A soft 155 mm play ball has a rigid PVC socket in it, and a battery module screws into that. Your piece is the threaded mouth. Datum: the socket's rim, outward positive, in mm. The socket is 44.2 across outside. Its bore is 41.2 at the rim, narrowing to 40.9, and 11.9 deep. The ball's surface meets the mouth at about +2.3.

The module has a right-hand thread, 38 over its crests, 36.6 at its core, pitch 3, three turns from -10.2 outward, with 30° flanks. Its 40 mm head must come to rest at +1.3. At +0.5 it carries a 1 mm O-ring on a 36.8 seat, which runs in silicone grease. The ring's friction has to keep the module from unscrewing as the ball rolls, yet a child must be able to turn it with a flat key. The ball gets kicked and dropped. 100,000 a year, and no unscrewing moulds, please.

A full inner thread would need a core that unscrews. Instead I use three separate lengths of ridge, each 60° long and spaced round the bore on the same helix. The two halves of the mould meet on their crests and pull straight apart. The ridges stand in to 36.9 mm, so they overlap the module's thread by 0.55 mm a side.

The material is rigid PVC, like the socket, so the two bond well. A skirt reaches 10 mm into the socket with about 0.05 mm of gap for adhesive. A 3 mm flange lies on the rim and ends just above the ball's surface, with its outer edge rounded.

The bore is 38.3 mm, opening slightly to 38.4 mm at the O-ring. That squeezes the 1 mm cord by about 0.2 mm, which gives the friction. A ring of 70 Shore then presses on the bore with about 75 N in all. Dry, at a friction near 1, it would take 1.4 N m to turn, too much for a child with a flat key; the grease, at about 0.2, brings that down to 0.3 N m, so it must not be left out. A lead-in above it guides the ring in, and a ledge at +1.3 mm stops the module's head.

CAD program (CadQuery, mm):

```python
"""Ball collar. z runs outward from the ball's centre; the socket's rim, the brief's datum, is at z = 72."""

import math
import cadquery as cq

SEAT_D = 44.0
SOCKET_WALL = 1.5
SOCKET_TOP = 72.0
COLLAR_TOP, COLLAR_LEDGE, COLLAR_END = 75.0, 73.3, 62.0
THREAD_D = 38.0
THREAD_ROOT = 36.6
THREAD_PITCH = 3.0
THREAD_START = 61.8
THREAD_PLAY, LAND_ARC = 0.3, 60
LANDS = [(a, THREAD_START + THREAD_PITCH * (1.5 + a / 360) - 0.17) for a in (60, 180, 300)]  # bearing and height of the collar's three lengths of thread
CAP_D = 40.0


def tan(degrees):
    return math.tan(math.radians(degrees))


def thread_ridge(root_d, crest_d, crest_w, z, degrees):
    """A length of right-hand thread with 30 degree flanks, starting on +x at the height z."""
    crest, root = crest_d / 2, root_d / 2 + math.copysign(0.2, root_d - crest_d)
    root_w = crest_w + 2 * abs(root - crest) * tan(30)
    section = [(root, z - root_w / 2), (crest, z - crest_w / 2), (crest, z + crest_w / 2), (root, z + root_w / 2)]
    helix = cq.Wire.makeHelix(THREAD_PITCH, THREAD_PITCH * degrees / 360, crest, cq.Vector(0, 0, z))
    return cq.Workplane("XZ").polyline(section).close().sweep(helix, isFrenet=True)


r, skirt, bore_d = SEAT_D / 2 + 0.08, SEAT_D / 2 - SOCKET_WALL + 0.03, THREAD_D + THREAD_PLAY
inside = [(CAP_D / 2 + 0.2, COLLAR_TOP + 0.2), (CAP_D / 2 + 0.15, COLLAR_LEDGE), (bore_d / 2 + 0.35, COLLAR_LEDGE), (bore_d / 2 + 0.06, COLLAR_LEDGE - 0.3), (bore_d / 2, LANDS[1][1]), (bore_d / 2 + 0.06, COLLAR_END)]
collar = (
    cq.Workplane("XZ")
    .polyline([(skirt - 0.1, COLLAR_END), (skirt, SOCKET_TOP), (r, SOCKET_TOP), (r, COLLAR_TOP), *inside])
    .close()
    .revolve(360, (0, 0, 0), (0, 1, 0))
)
# the outer top corner, just below the inner rim
collar = collar.edges("%CIRCLE").edges(">>Z[-2]").fillet(0.7)

for a, z in LANDS:
    ridge = thread_ridge(bore_d, THREAD_ROOT + THREAD_PLAY, 1.15, z - THREAD_PITCH * LAND_ARC / 720, LAND_ARC)
    collar = collar.union(ridge.rotate((0, 0, 0), (0, 0, 1), a - LAND_ARC / 2))

result = collar
```
